- Turns the drive through a right angle, from a motor lying along the gearbox to shafts lying across it.
- Datum: the gearbox's wheel-side face, inward positive.
- Turns on a fixed, hardened 2 mm steel pin.
- Driven by a 9-tooth nylon pinion, module 0.5, 20°, shifted +0.3, tip diameter 5.65 mm. Its axis crosses the pin at right angles at 9.4 mm, and its end stops 5.3 mm from the pin's centre. Ratio 24:9.
- Drives a 36-tooth nylon wheel, shifted −0.3, on an axis 12 mm away, between 8.0 and 9.8 mm; ratio 3:1.
- Thrust faces: a 4.5 mm boss at 5.15 mm below, and the hub of another gear at 11.0 mm above.
- 3,600 rpm; torque up to 0.0044 N m.
- 20,000 a year, greased once.

Both mating gears are nylon, so acetal is the natural partner, and it runs well on the steel pin. The face teeth and the 12-tooth pinion are moulded in one piece, which keeps them true to each other.

The 24 face teeth lie between radii of 6 and 7.3 mm. At each radius the tooth has the flank that rolls with the motor pinion there, so its thickness changes along its length. Their roots are at 6.4 mm, 0.17 mm below the motor pinion's tips. The mesh pushes the crown down onto the boss, so its back is the running face, and the disc behind the teeth is 1.2 mm thick.

The small pinion reaches to 10.3 mm, past the wheel that it drives. Above it a 3.8 mm collar takes the next gear's thrust on a small radius and keeps that gear off the teeth. The bore is 2.14 mm, with a chamfer at the back.

CAD program (build123d, mm):

```python
"""Crown gear."""

import math
from build123d import *

UP = (Align.CENTER, Align.CENTER, Align.MIN)
DRAFT = 1  # moulded walls
CASE_T = 18.8
SPLIT = CASE_T / 2
LEAD_IN = 0.3
MODULE, PRESSURE, BACKLASH, ROOT_R = 0.5, math.radians(20), 0.1, 0.15
MOTOR_PINION, CROWN_TEETH = (9, 0.3, 0.85, 1.15), 24
SMALL_PINION = (12, 0.3, 0.95, 1.35)
PIN_D = 2
PIN_RUN = 0.14
CROWN_Z = (5.2, 6.4, 7.4, 10.3)  # back, tooth root, tooth tip, pinion's end
CROWN_R = (6, 7.3)
THIRD_Z = (11, 12.6, 14, 16.9)  # hub's end, wheel's faces, pinion's end
CROWN_COLLAR_D = 3.8
END_PLAY = 0.1  # between the collar and the next gear's hub


def taper_pin(d, height, angle=DRAFT):
    """A round boss or core pin, d across at its foot on z = 0; a negative height hangs down."""
    with BuildPart() as pin:
        with BuildSketch():
            Circle(d / 2)
        extrude(amount=height, taper=angle)
    return pin.part


def lead_in(d, way, size=LEAD_IN):
    """The chamfer at the mouth of a bore d across; the mouth is on z = 0 and faces up (+1) or down (-1)."""
    return taper_pin(d + 2 * size, -way * (size + 0.2), 45)


def involute(angle):
    return math.tan(angle) - angle


def tooth_angle(teeth, shift, r):
    """Half the angle that an involute tooth spans at radius r."""
    pitch = MODULE * teeth / 2
    thick = MODULE * (math.pi / 2 + 2 * shift * math.tan(PRESSURE)) - BACKLASH / 2
    return thick / (2 * pitch) + involute(PRESSURE) - involute(math.acos(min(pitch * math.cos(PRESSURE) / r, 1)))


def gear_outline(teeth, shift, addendum, dedendum):
    """A spur gear with one tooth on +x."""
    pitch = MODULE * teeth / 2
    root, tip = pitch - MODULE * (dedendum - shift), pitch + MODULE * (addendum + shift)
    start = max(root, pitch * math.cos(PRESSURE))
    radii = [start + (tip - start) * f for f in (0, 0.2, 0.55, 1)]
    at = lambda r, a: (r * math.cos(a), r * math.sin(a))
    flanks = [[at(r, s * tooth_angle(teeth, shift, r)) for r in radii] for s in (-1, 1)]
    with BuildSketch() as tooth:
        with BuildLine():
            for flank in flanks:
                Spline(*flank)
            ThreePointArc(flanks[0][-1], (tip, 0), flanks[1][-1])
            feet = [at(root - 0.3, s * tooth_angle(teeth, shift, start)) for s in (-1, 1)]
            Polyline(flanks[0][0], *feet, flanks[1][0])
        make_face()
    with BuildSketch() as gear:
        Circle(root)
        with PolarLocations(0, teeth):
            add(tooth.sketch)
        fillet([v for v in gear.vertices() if Vector(v).length < root + 0.001], ROOT_R)
    return gear.sketch


def crown_tooth():
    """A face gear's tooth on +x: at each radius, the rack tooth that rolls with the motor pinion there."""
    teeth, shift = MOTOR_PINION[:2]
    base = MODULE * teeth / 2 * math.cos(PRESSURE)
    with BuildPart() as tooth:
        for r in (CROWN_R[0], sum(CROWN_R) / 2, CROWN_R[1]):
            rolling = r * teeth / CROWN_TEETH
            gap = rolling * (math.pi / teeth - tooth_angle(teeth, shift, rolling)) - BACKLASH / 2
            half = lambda z: gap + (SPLIT - z - rolling) * math.tan(math.acos(base / rolling))
            low, high = CROWN_Z[1:3]
            with BuildSketch(Plane.YZ.offset(r)):
                Polygon((-half(low), low), (half(low), low), (half(high), high), (-half(high), high), align=None)
        loft()
    return tooth.part


back, root, _, end = CROWN_Z
with BuildPart() as crown:
    with Locations((0, 0, back)):
        Cylinder(CROWN_R[1] + 0.2, root - back, align=UP)
    with PolarLocations(0, CROWN_TEETH):
        add(crown_tooth())
    extrude(Plane.XY.offset(root) * gear_outline(*SMALL_PINION), end - root)
    with Locations((0, 0, end)):
        add(taper_pin(CROWN_COLLAR_D, THIRD_Z[0] - END_PLAY - end))
    Cylinder((PIN_D + PIN_RUN) / 2, CASE_T, align=UP, mode=Mode.SUBTRACT)
    with Locations((0, 0, back)):
        add(lead_in(PIN_D + PIN_RUN, -1), mode=Mode.SUBTRACT)

result = crown.part
```
